House the first joint of a welding robot's arm and carry the second on a side branch. Depths count from the front face.

On the main axis: a lip seal Ø111 × 4 at the mouth; a reducer flange Ø110 seated at 32, twelve M4 on Ø102, its body Ø90 down to 39; a bonded stator Ø85 from 46 to 69, windings to 74.5; a rear plate Ø101.4 seated at 77, centred by a Ø82.94 spigot 1.5 long, four M3 on Ø93; a Ø98 circuit board behind it; a cover at 127, four M3 on Ø108.

The branch's axis lies at 65. It ends 74.5 from the main axis and takes the next joint's Ø99.9 hub, 12.5 deep, with eight radial M5 screws and a Ø3 dowel at 47 radius. A 14 mm rubber band, Ø106.8 inside and stretched onto Ø109, covers the screws. Three leads of up to 4 mm pass from board to branch.

Peak torque 233 N m about the branch; IP54; 150 a year.

A T with stepped bores suits a sand casting in A356: at 150 a year a die won't pay, and from solid most of the metal would be chips. Three set-ups machine front, rear and branch.

The barrel is Ø116 × 127. That leaves 2.8 mm round the reducer's flange and 7 mm round the rear chamber. From the front the bores step down from 111 to 85.05 mm, so reducer and stator go in that way. The Ø102 chamber opens to the rear for plate and board.

The rear plate's screws sit only 4.5 mm from the chamber wall, so Ø14 pockets give room for drill chuck and driver and leave 4.4 mm of wall.

The branch is Ø113, turned down to 109 for the band, with a Ø100 bore for the hub. At 233 N m its 4.5 mm rim sees about 4 MPa in torsion, allowing for the countersinks. A 24 mm wide slot lets the leads through.

The model, in build123d:

```python
"""Base housing."""

from dataclasses import dataclass
from math import cos, radians, sin, tan
from typing import NamedTuple
from build123d import *

SHOULDER = 140
BLEND = 3  # between a housing's barrel and its spigot
GAP = 0.5  # between a housing and the link that it turns
LEAD_IN = 0.5
OUTPUT_Z = 2  # the reducer's output face stands this far out of its housing
BOARD_T = 2
BEARING_W = 7
WASHER_H = 2
POSTS = (18, 10)
RETAINER_T = 6
ENCODER_PILOT = 1
TUBE_BEARING_W = 4
LOBE_W, LOBE_ARC, LOBE_WALL = 13, 64, 3  # pockets that thin a wrist's wall between the cover's screws
CLOCK_PIN, CLOCK_PIN_OUT = (3, 8), 3.5  # the dowel that clocks a link on its hub
HEAVY_LEAD = 4
LIGHT_LEAD = 2.2


@dataclass(frozen=True)
class Joint:
    """One size of joint. Its axis is z, the housing's front face is z = 0, the output looks to +z and the side spigot to +x."""

    name: str
    od: float
    front: float  # front face to the spigot's axis
    length: float
    cover: float
    spigot: float  # outside of the link that sits on this joint's hub
    band: float
    # from here on: the inside
    hub: float
    hub_top: float
    hub_screws: tuple  # thread, count, length
    reducer: int  # frame size
    flange: tuple  # diameter, thickness, bolt circle, thread
    body: tuple  # diameter, length behind the flange, output face before it
    output: tuple  # diameter, bolt circle, thread, count
    pin: tuple  # diamond pin between output and hub: diameter of its shank, length
    input: tuple  # diameter, bolt circle, thread; the reducer's maker makes this end to order
    screws: tuple  # lengths of those through the reducer's flange, the hub and the rotor shaft
    bore: float
    tube: tuple  # cable tube: diameter, wall, outside of its bearing
    motor: tuple  # stator diameter, stack, end winding, stator bore, rotor bore
    tail: float  # rotor shaft under its bearing
    chamber: float
    brake: float
    posts: float  # radius of the standoffs
    drive: str  # names its board and retainer
    board: tuple  # diameter, centre hole
    sockets: tuple  # for the harness from the spigot, the harness from the tube and the motor, then the others
    encoder: float
    small: float  # thread of the small screws
    way: float  # width of the cable way
    torque: tuple  # motor; at the joint, which the reducer limits: rated, peak
    winding: tuple  # rpm at 48 V and amperes, at the motor's rated torque
    grams: tuple  # reducer, motor, brake

    seat = property(lambda j: OUTPUT_Z - j.body[2])
    body_end = property(lambda j: j.seat - j.body[1])
    input_end = property(lambda j: j.body_end - 3)
    stack_top = property(lambda j: j.input_end - 4)
    stack_end = property(lambda j: j.stack_top - j.motor[1])
    floor = property(lambda j: j.stack_end - j.motor[2] - 2.5)
    pilot_top = property(lambda j: j.floor + 1.5)
    bearing_top = property(lambda j: j.stack_end - 3)
    bearing = property(lambda j: (j.tail, j.tail + 12, BEARING_W))
    lip = property(lambda j: j.bearing_top - BEARING_W - WASHER_H)
    web = property(lambda j: j.lip - 1.5)
    ring_top = property(lambda j: j.board_z + 5)
    board_z = property(lambda j: j.web - POSTS[0])
    plate_z = property(lambda j: j.board_z - BOARD_T - POSTS[1])
    encoder_z = property(lambda j: j.plate_z - ENCODER_PILOT)
    tube_end = property(lambda j: j.plate_z - RETAINER_T)
    tube_bore = property(lambda j: j.tube[0] - 2 * j.tube[1])
    tube_seat = property(lambda j: j.tube[0] - 2)
    tube_bearing = property(lambda j: (j.tube_seat, j.tube[2], TUBE_BEARING_W))
    lead = property(lambda j: HEAVY_LEAD if "Link socket" in j.sockets else LIGHT_LEAD)
    run = property(lambda j: j.chamber / 2 - 2.5)  # the harness runs along the chamber's wall at this radius
    clock_r = property(lambda j: j.hub / 2 - 3)
    mouth = property(lambda j: j.flange[0] + 1)
    band_seat = property(lambda j: j.spigot - 4)
    screw_z = property(lambda j: GAP + j.band / 2)
    cover_r = property(lambda j: j.chamber / 2 + 3)
    pin_head = property(lambda j: j.pin[0] + 1)  # its shoulder and the floor of its hole keep the pin in place
    relief = property(lambda j: 2 * j.small + 8)  # room round the rear flange's screws for the chucks of drill, tap and driver


LARGE = Joint("Large", od=116, front=65, length=127, cover=3, spigot=113, band=14, hub=100, hub_top=13, hub_screws=(5, 8, 14),
              reducer=32, flange=(110, 22, 102, 4), body=(90, 7, 34), output=(76, 57, 4, 12), pin=(5, 16), input=(50, 41, 3), screws=(30, 16, 30),
              bore=26, tube=(22, 3, 27), motor=(85, 23, 5.5, 63, 51), tail=30, chamber=102, brake=64, posts=37, drive="Arm", board=(98, 27),
              sockets=("Link socket", "Tube socket", "Motor socket", "Brake socket", "Encoder socket"), encoder=42, small=3, way=24,
              torque=(2.4, 151, 233), winding=(3200, 21), grams=(2400, 655, 200))
SMALL = Joint("Small", od=85, front=52, length=103, cover=36, spigot=82.5, band=10, hub=72, hub_top=9, hub_screws=(3, 8, 10),
              reducer=17, flange=(80, 7, 74, 3), body=(64, 9, 18), output=(54, 40, 3, 12), pin=(3, 12), input=(33, 27.5, 2.5), screws=(12, 10, 18),
              bore=16, tube=(14, 2, 18), motor=(60, 10, 4.5, 43, 33), tail=20, chamber=72, brake=46, posts=29.5, drive="Wrist", board=(68, 17),
              sockets=("Small link socket", "Small tube socket", "Small motor socket", "Brake socket", "Encoder socket", "Tool port"), encoder=32, small=2.5, way=18,
              torque=(0.5, 27, 37), winding=(4000, 5.5), grams=(480, 192, 100))


class Socket(NamedTuple):
    """The side spigot of a housing: it takes the hub of another joint, or the flange of the upper arm."""

    d: float
    reach: float
    pilot: float
    pocket: float
    hub_of: Joint = None
    pcd: float = 0


SHOULDER_SOCKET = Socket(LARGE.spigot, SHOULDER - LARGE.front - GAP, LARGE.hub, 84, LARGE)
THREADS = {2.5: (0.45, 2.9, 4.5, 5.5), 3: (0.5, 3.4, 5.5, 6.72), 4: (0.7, 4.5, 7, 8.96), 5: (0.8, 5.5, 8.5, 11.2),
           6: (1, 6.6, 10, 13.44), 8: (1.25, 9, 13, 17.92), 16: (1.5, 17, 24, 0), 20: (1.5, 21, 30, 0)}
X, Y, Z = Vector(1, 0, 0), Vector(0, 1, 0), Vector(0, 0, 1)
CUT = Mode.SUBTRACT


def outline(points, plane=Plane.XY, chamfered=False):
    """A face through corner points. A third number rounds that corner; in a turned section it chamfers it, and a negative one rounds it."""
    ends, flat = [], [Vector(*p[:2]) for p in points]
    for k, p in enumerate(flat):
        size = points[k][2] if len(points[k]) > 2 else 0
        a, b = (flat[k - 1] - p).normalized(), (flat[(k + 1) % len(flat)] - p).normalized()
        half = radians(a.get_angle(b)) / 2
        if not size:
            ends.append((p,))
        elif chamfered and size > 0:
            ends.append((p + a * size, p + b * size))
        else:
            back = abs(size) / tan(half)
            ends.append((p + a * back, p + (a + b).normalized() * abs(size) * (1 / sin(half) - 1), p + b * back))
    edges = []
    for corner, following in zip(ends, ends[1:] + ends[:1]):
        if len(corner) > 1:
            edges.append(Edge.make_three_point_arc(*corner) if len(corner) == 3 else Edge.make_line(*corner))
        if (corner[-1] - following[0]).length > 1e-6:
            edges.append(Edge.make_line(corner[-1], following[0]))
    face = Face(Wire(edges))
    return plane * (face if face.normal_at().Z > 0 else -face)


def half_section(points):
    """(radius, z) corners of a turned piece."""
    return outline(points, Plane.XZ, chamfered=True)


def polar(r, angle, z=0):
    return Vector(r * cos(radians(angle)), r * sin(radians(angle)), z)


def circle(r, count, start=0, z=0):
    return [polar(r, start + 360 * k / count, z) for k in range(count)]


def rod(start, way, d, length, mode=Mode.ADD):
    add(Solid.make_cylinder(d / 2, length, Plane(start, z_dir=way)), mode=mode)


def lead_in(at, out, d, size=LEAD_IN):
    """Chamfers the mouth of a bore."""
    add(Solid.make_cone(d / 2 - 0.5, d / 2 + size + 0.5, size + 1, Plane(Vector(at) - out * (size + 0.5), z_dir=out)), mode=CUT)


class Drilling(NamedTuple):
    """One hole, from its mouth along its axis."""

    at: Vector
    along: Vector
    d: float
    depth: float
    blind: bool = False
    thread: float = 0
    thread_depth: float = 0
    sink: float = 0
    bore: tuple = ()
    reamed: bool = False


def clearance(at, along, m, depth, sink=0, bore=0):
    return Drilling(Vector(at), along, THREADS[m][1], depth, sink=sink, bore=(THREADS[m][2] + (1 if m > 3 else 0.5), bore) if bore else ())


def tapped(at, along, m, depth, blind=True):
    pitch = THREADS[m][0]
    return Drilling(Vector(at), along, round(m - pitch, 2), depth + 3 * pitch * blind, blind, m, depth)


def reamed(at, along, d, depth, blind=True):
    return Drilling(Vector(at), along, d, depth, blind, reamed=True)


def drill(holes):
    """Cuts the holes; threads stand at their major diameter."""
    tools = []
    for h in holes:
        r = (h.thread or h.d) / 2
        points = [(0, 1), (r, 1)]
        if h.sink:
            points = [(0, 1), (h.sink / 2 + 1, 1), (r, r - h.sink / 2)]
        if h.bore:
            points = [(0, 1), (h.bore[0] / 2, 1), (h.bore[0] / 2, -h.bore[1]), (r, -h.bore[1])]
        if h.thread and h.blind:
            points += [(r, -h.thread_depth), (h.d / 2, -h.thread_depth)]
        points += [(h.d / 2, -h.depth), (0, -h.depth - 0.3 * h.d)] if h.blind else [(r, -h.depth - 0.8), (0, -h.depth - 0.8)]
        tools.append(Plane(h.at, z_dir=-h.along) * Solid.revolve(half_section(points), 360, Axis.Z))
    add(tools, mode=CUT)


def hub_screw_holes(j, end, toward, first):
    """Countersunk holes round a link's mouth, under its band. end: the middle of the mouth; toward: out of it; first: a way across it."""
    m, count, _ = j.hub_screws
    head, middle = THREADS[m][3], Vector(end) - toward * (j.screw_z - GAP)
    ways = [first.rotate(Axis((0, 0, 0), toward), 360 * (k + 0.5) / count) for k in range(count)]
    return [clearance(middle + w * j.band_seat / 2, -w, m, (j.band_seat - j.hub) / 2, sink=head + 0.7) for w in ways]


def clock_hole(j, shoulder, side, along, depth=CLOCK_PIN_OUT + 1):
    """For the dowel between a hub's face and the shoulder of the link on it."""
    return reamed(Vector(shoulder) + side * j.clock_r, along, CLOCK_PIN[0], depth)


def housing_bores(j):
    """The steps of the barrel from the front: (diameter, z of the step's floor)."""
    return [(j.mouth, -5), (j.flange[0] + 0.4, j.seat), (j.body[0], j.body_end - 1), (j.motor[0] + 0.05, j.stack_end),
            (j.motor[0] - 2, j.floor), (j.chamber, -j.length)]


def socket_bores(j, s):
    """The steps of the side spigot from its mouth: (diameter, x of the step's floor)."""
    beside_reducer = j.front - s.pocket / 2 < 3 - j.seat
    pocket = (s.pocket, j.flange[0] / 2 + 3.2 if beside_reducer else j.chamber / 2 + 2.5)
    return [(s.pilot, s.reach - s.hub_of.hub_top + GAP), pocket] if s.hub_of else [pocket]


def cable_way(j, s):
    """The slot from the spigot into the rear chamber: z of both centres, x of its floor."""
    return -j.front - 5, -j.front - s.pocket / 2 + j.way / 2 + 1, j.run - j.lead / 2 - 1


def lobes(j):
    """Pockets in the chamber's wall, on z = 0: a relief at each screw of the rear flange, and in a wrist long ones on all sides but the spigot's."""
    r = j.od / 2 - LOBE_WALL - LOBE_W / 2
    with BuildSketch(mode=Mode.PRIVATE) as pockets:
        with Locations(*[p for p in rear_screws(j, 0) if j is not SMALL or p.X > 0]):
            Circle(j.relief / 2)
        if j is SMALL:
            for angle in (90, 180, 270):
                SlotArc(Edge.make_three_point_arc(*(polar(r, angle + a * LOBE_ARC / 2) for a in (-1, 0, 1))), LOBE_W)
    return pockets.sketch


def flange_screws(j, z):
    return circle(j.flange[2] / 2, 12, 15, z)


def rear_screws(j, z):
    return [polar((j.chamber + j.motor[0]) / 4 - 0.2, a, z) for a in (30, 150, 210, 330)]


def housing_holes(j, s):
    front = [tapped(p, -Z, j.flange[3], 2 * j.flange[3] + 2) for p in flange_screws(j, j.seat)]
    rear = [tapped(p, Z, j.small, 7.5) for p in rear_screws(j, j.floor)] + [tapped(p, Z, j.small, 8) for p in circle(j.cover_r, 4, 45, -j.length)]
    if s.hub_of:
        return front + rear + hub_screw_holes(s.hub_of, (s.reach, 0, -j.front), X, Z) + [clock_hole(s.hub_of, (socket_bores(j, s)[0][1], 0, -j.front), -Y, -X)]
    return (front + rear + [tapped((s.reach, p.X, p.Y - j.front), -X, 5, 11.5) for p in circle(s.pcd / 2, 8, 22.5)]
            + [reamed((s.reach, -s.pcd / 2, -j.front), -X, 6, 5)])


j = LARGE
s = SHOULDER_SOCKET

steps, z = [], 0
for d, floor in housing_bores(j):
    steps += [(d / 2, z), (d / 2, floor)]
    z = floor
for k in (4, 6):  # lead-ins for reducer and stator
    steps[k] += (0.4,)
first, last, floor = cable_way(j, s)
with BuildPart() as casting:
    rod((0, 0, 0), -Z, j.od, j.length)
    rod((0, 0, -j.front), X, s.d, s.reach)
    fillet(casting.edges().filter_by(GeomType.BSPLINE), BLEND)
    revolve(half_section([(0, 0), *steps, (0, -j.length)]), Axis.Z, mode=CUT)
    lead_in((0, 0, 0), Z, j.mouth)
    for d, x in socket_bores(j, s):
        rod((x, 0, -j.front), X, d, s.reach, CUT)
    lead_in((s.reach, 0, -j.front), X, s.pilot)
    if s.hub_of:
        with BuildSketch(Plane.YZ.offset(s.reach)):
            with Locations((0, -j.front)):
                Circle(s.d / 2 + 1)
                Circle(s.hub_of.band_seat / 2, mode=CUT)
        extrude(amount=-s.hub_of.band, mode=CUT)
    with BuildSketch(Plane.YZ.offset(floor)):
        with Locations((0, (first + last) / 2)):
            SlotCenterToCenter(first - last, j.way, rotation=90)
    extrude(amount=s.reach - floor, mode=CUT)
    extrude(Pos(0, 0, j.floor) * lobes(j), j.length + j.floor, dir=-Z, mode=CUT)
    drill(housing_holes(j, s))

result = casting.part
```
